A power board of 19 x 28.6 mm, carrying 60 A, has to be held above a drone's 2.5 mm bottom plate, with room beneath it for two capacitors and for the ends of its soldered leads. From the plate's top and the middle of its four 2.4 mm holes on a 25.5 mm square, the capacitors (6.3 mm thick) hang under the board at x = ±4.8 from y = -3 to 9, the live lead ends lie at y = -4.8 and beyond, and the board's own screws pass at (0, ±11.7). Fixing is by 2.2 x 6 mm tapping screws, from below through the plate and from above through the 1.6 mm board; the next board begins at y = 17, a deck lies 20 mm above the plate, and 2,000 are made a year.

Beside 60 A joints the tray should insulate and not burn, and it must hold tapping screws. Flame-retardant PA6-GF30 does all three, and 2,000 a year pays for an injection mould.

The tray has the board's outline and carries it on a rim 7.3 mm up. Over a 0.9 mm floor that leaves 6.4 mm for the 6.3 mm capacitors. Walls are 1.3 mm with 0.6 degrees of draft.

A 1.1 mm rib across the tray at y = -3.7 keeps the live lead ends from the capacitors. Bosses for the board's screws grow out of the end walls, about 1 mm clear of the capacitors.

Four ears outside the walls reach the plate's holes. They are 3.6 mm high, because a 6 mm screw has 3.5 mm left after the plate. Each has a 1.8 mm pilot hole. Both long walls are notched down to 5.5 mm.

CAD program (CadQuery, mm):

```python
"""Tray. Holds the anti-spark board on its rim. A rib parts the board's two cans from the ends of its leads."""

import math
import cadquery as cq

TAPPING_PILOT = 1.8
DRAFT = 0.6
BAY_PATTERNS = (20, 25.5, 30.5)
BOARD_R = 2
TRAY_W = 19
TRAY_L = 28.6
TRAY_H = 7.3
TRAY_WALL = 1.3
TRAY_EAR_D = 5
TRAY_EAR_H = 3.6
TRAY_NOTCH_Y, TRAY_NOTCH_L, TRAY_NOTCH_Z = 2, 20, 5.5
TRAY_FLOOR, TRAY_RIB_Y, TRAY_RIB_T, TRAY_BOSS_Y, TRAY_BOSS_D = 0.9, -3.7, 1.1, 11.7, 4.4
SIDES = (1, -1)
CORNERS = {"front left": (1, -1), "front right": (-1, -1), "rear right": (-1, 1), "rear left": (1, 1)}
TRAY_BOSSES = [(0, y * TRAY_BOSS_Y) for y in SIDES]


def polar(radius, angle):
    return radius * math.cos(math.radians(angle)), radius * math.sin(math.radians(angle))


def square(pitch, y=0):
    """The four holes of a square pattern about (0, y)."""
    return [(sx * pitch / 2, y + sy * pitch / 2) for sx, sy in CORNERS.values()]


def lobe(start, start_r, end, end_r):
    """Two circles and the straight flanks that touch both."""
    way = math.degrees(math.atan2(end[1] - start[1], end[0] - start[0]))
    flank = math.degrees(math.acos((start_r - end_r) / math.dist(start, end)))

    def rim(centre, r, angle):
        dx, dy = polar(r, way + angle)
        return centre[0] + dx, centre[1] + dy

    return (
        cq.Workplane("XY")
        .moveTo(*rim(end, end_r, -flank))
        .threePointArc(rim(end, end_r, 0), rim(end, end_r, flank))
        .lineTo(*rim(start, start_r, flank))
        .threePointArc(rim(start, start_r, 180), rim(start, start_r, -flank))
        .close()
    )


def core_pins(points, d, length):
    """Drafted holes that widen upward from d."""
    pin = cq.Solid.makeCone(d / 2, d / 2 + length * math.tan(math.radians(DRAFT)), length)
    return cq.Workplane("XY").pushPoints(points).eachpoint(lambda loc: pin.moved(loc))


ears = square(BAY_PATTERNS[1])
tray = (
    cq.Workplane("XY")
    .placeSketch(cq.Sketch().rect(TRAY_W, TRAY_L).vertices().fillet(BOARD_R))
    .extrude(TRAY_H, taper=DRAFT)
)
for x, y in ears:
    tray = tray.union(
        lobe((x * 0.6, y * 0.7), TRAY_EAR_D / 2 + 1, (x, y), TRAY_EAR_D / 2 + 0.4).extrude(TRAY_WALL, taper=2)
    )
tray = tray.union(cq.Workplane("XY").pushPoints(ears).circle(TRAY_EAR_D / 2).extrude(TRAY_EAR_H, taper=DRAFT))

boss_mouths = cq.selectors.BoxSelector(
    (-TRAY_BOSS_D, TRAY_BOSS_Y + 0.5, -1), (TRAY_BOSS_D, TRAY_L / 2, 1)
) + cq.selectors.BoxSelector((-TRAY_BOSS_D, -TRAY_L / 2, -1), (TRAY_BOSS_D, -TRAY_BOSS_Y - 0.5, 1))
floor = (
    cq.Sketch()
    .rect(TRAY_W - 2 * TRAY_WALL - 0.2, TRAY_L - 2 * TRAY_WALL - 0.2)
    .vertices()
    .fillet(1)
    .reset()
    .push([(0, y * (TRAY_BOSS_Y + TRAY_BOSS_D / 2)) for y in SIDES])
    .slot(TRAY_BOSS_D, TRAY_BOSS_D, angle=90, mode="s")
    .reset()
    .vertices(boss_mouths)
    .fillet(0.7)
    .reset()
)
room = (
    cq.Workplane("XY", origin=(0, 0, TRAY_FLOOR))
    .placeSketch(floor)
    .extrude(TRAY_H, taper=-DRAFT)
    .faces("<Z")
    .edges()
    .fillet(0.4)
)
tray = tray.cut(room)

rib = cq.Sketch().push([(TRAY_RIB_Y, (TRAY_H - 0.3) / 2)]).trapezoid(TRAY_RIB_T, TRAY_H - 0.3, 90 - DRAFT)
tray = tray.union(cq.Workplane("YZ").placeSketch(rib).extrude((TRAY_W - TRAY_WALL) / 2, both=True))

notch = (
    cq.Sketch()
    .push([(TRAY_NOTCH_Y, TRAY_H)])
    .trapezoid(TRAY_NOTCH_L, 2 * (TRAY_H - TRAY_NOTCH_Z), 85, angle=180)
)
for side in SIDES:
    tray = tray.cut(
        cq.Workplane("YZ", origin=(side * TRAY_W / 2, 0, 0)).placeSketch(notch).extrude(1.5 * TRAY_WALL, both=True)
    )

tray = tray.cut(core_pins(ears, TAPPING_PILOT, TRAY_EAR_H))
tray = tray.cut(core_pins(TRAY_BOSSES, TAPPING_PILOT, TRAY_H))

result = tray
```
